- Shaft of a 3000 rpm servo motor. Datum: the motor's mounting face, forward positive.
- Pulley: 19 k6 bore fit, smooth, 0 to 40 mm, pulled on by an M6 centre thread; it needs a shoulder at 0.
- Front bearing: 25 bore, −4 to −19, fixed both ways, with a 1.2 mm circlip in front.
- Rotor pack: steel, 24 H7 bore, −37 to −107, held by grip alone. A 5 mm ring sits at each end of it, bored 23.98 H7.
- Rear bearing: 15 bore, −119.5 to −130.5.
- Encoder hub: 1:10 taper, 9.25 mm at the shaft's rear face, −135, drawn in by an M5 screw.
- Rings, pack and rear bearing go on from the rear; the front bearing goes on from the front.
- Loads: 690 N sideways at +20, 138 N rearward, 22.8 Nm peak.
- 5,000 a year.

Every seat must run true to the others, so I turn the shaft from C45 bar and grind the seats between its own centres.

The diameters fall both ways from a 31 mm collar, between −19 and −32 mm, so each part slides on without crossing a tighter seat. The collar stops the front bearing on one side and the first rotor ring on the other. The 25 mm bearing seat runs forward to the mounting face and leaves the pulley a 3 mm shoulder.

The rotor's seat is 24.05 h6, which makes the pack 0.016 to 0.05 mm tight. Peak torque needs only 3 MPa there at friction 0.12, so there is no keyway.

At the root of the 19 mm end, bending gives 20 MPa and torsion 17 MPa, far below C45's yield. The bending reverses with every turn, so fatigue sets its limit: even trebled for the sharp corner it is about 60 MPa, and C45 endures about 250. Run-outs 2 mm wide and 0.3 mm deep let the wheel finish the bearing and rotor seats right up to their shoulders.

The part in FreeCAD (millimetres):

```python
"""Shaft."""

import math
import FreeCAD as App
import Part
from FreeCAD import Vector

LEAD_IN = 0.5
TAP_DRILL = {3: 2.5, 4: 3.3, 5: 4.2, 6: 5}
FRONT_BEARING, REAR_BEARING = (25, 52, 15), (15, 35, 11)
FRONT_BEARING_AT, REAR_BEARING_AT = -19, -130.5
FRONT_TIGHT = 0.006
REAR_TIGHT = 0.005
SHAFT_CLIP_D = 23.9
SHAFT_CLIP_W = 1.3
SHEET, SHEETS = 0.5, 140
STACK = SHEET * SHEETS
STACK_FRONT = -37
STACK_REAR = STACK_FRONT - STACK
ROTOR_BORE, ROTOR_TIGHT = 24, 0.05  # h6 in H7: this fit alone carries the torque
RING_LEN = 5
END_D, END_LEN, END_CHAMFER, END_TIGHT = 19, 40, 1, 0.01  # 19 k6, with its shoulder in the mounting face, to IEC 60072
COLLAR_D, NECK_D, SHAFT_REAR = 31, 20, -135
COLLAR_AT = STACK_FRONT + RING_LEN
CORE_END = STACK_REAR - RING_LEN - 1.5
RELIEF_W, RELIEF = 2, 0.3  # grinding run-outs
END_THREAD, END_DRILL, CENTRE_D = 16, 21, 9.6  # tapped centre after DIN 332 D M6
TAPER_D, TAPER_LEN, TAPER_THREAD, TAPER_DRILL = 9.25, 12, 23, 26  # encoder taper 1:10
AXIS = (Vector(0, 0, 0), Vector(0, 0, 1))


def slope(angle):
    return math.tan(math.radians(angle))


def half_section(points):
    """A face through (radius, z) points, to be revolved about Z."""
    corners = [Vector(r, 0, z) for r, z in points]
    return Part.Face(Part.makePolygon(corners + corners[:1]))


def ring_section(bore, outside, z0, z1):
    return half_section([(bore / 2, z0), (outside / 2, z0), (outside / 2, z1), (bore / 2, z1)])


def tapped_section(size, face, way, thread, drill, point=140):
    """A blind tapped hole from the face at z, running along way (1 or -1)."""
    core = TAP_DRILL[size] / 2
    steps = [(0, 0), (size / 2, 0), (size / 2, thread), (core, thread), (core, drill), (0, drill + core * slope(90 - point / 2))]
    return half_section([(r, face + way * depth) for r, depth in steps])


def shaft_steps():
    """The ground seats as (diameter, from, to), from the shaft end back."""
    return [(END_D + END_TIGHT, 0, END_LEN), (FRONT_BEARING[0] + FRONT_TIGHT, FRONT_BEARING_AT, 0),
            (ROTOR_BORE + ROTOR_TIGHT, CORE_END, COLLAR_AT), (REAR_BEARING[0] + REAR_TIGHT, SHAFT_REAR, REAR_BEARING_AT + REAR_BEARING[2])]


(end, _, _), (front, front_at, _), (core, _, _), (rear, _, rear_at) = [(d / 2, a, b) for d, a, b in shaft_steps()]
collar, neck, c = COLLAR_D / 2, NECK_D / 2, LEAD_IN
clip = FRONT_BEARING_AT + FRONT_BEARING[2]
shaft = half_section([(0, END_LEN), (end - END_CHAMFER, END_LEN), (end, END_LEN - END_CHAMFER), (end, 0), (front - 0.35, 0), (front, -0.8),
                      (front, front_at), (collar - c, front_at), (collar, front_at - c), (collar, COLLAR_AT), (core, COLLAR_AT),
                      (core, CORE_END + 1), (core - c, CORE_END), (neck, CORE_END), (neck, rear_at + c), (neck - c, rear_at),
                      (rear, rear_at), (rear, SHAFT_REAR + c), (rear - c, SHAFT_REAR), (0, SHAFT_REAR)]).revolve(*AXIS, 360)
# Circlip groove and grinding run-outs
shaft = shaft.cut(ring_section(SHAFT_CLIP_D, COLLAR_D, clip, clip + SHAFT_CLIP_W).revolve(*AXIS, 360))
for r, z in ((front, front_at), (core, COLLAR_AT - RELIEF_W), (rear, rear_at - RELIEF_W)):
    shaft = shaft.cut(ring_section(2 * (r - RELIEF), COLLAR_D, z, z + RELIEF_W).revolve(*AXIS, 360))
# Tapped centre in the shaft end, and the encoder's taper
shaft = shaft.cut(tapped_section(6, END_LEN, -1, END_THREAD, END_DRILL).revolve(*AXIS, 360))
shaft = shaft.cut(half_section([(0, END_LEN), (CENTRE_D / 2, END_LEN), (0, END_LEN - CENTRE_D / 2 / slope(30))]).revolve(*AXIS, 360))
shaft = shaft.cut(tapped_section(5, SHAFT_REAR, 1, TAPER_THREAD, TAPER_DRILL).revolve(*AXIS, 360))
shaft = shaft.cut(half_section([(0, SHAFT_REAR), (TAPER_D / 2 + 0.35, SHAFT_REAR), (TAPER_D / 2 - 0.035, SHAFT_REAR + 0.7),
                                ((TAPER_D - TAPER_LEN / 10) / 2, SHAFT_REAR + TAPER_LEN), (0, SHAFT_REAR + TAPER_LEN)]).revolve(*AXIS, 360))

result = shaft.removeSplitter()
Part.show(result)
```
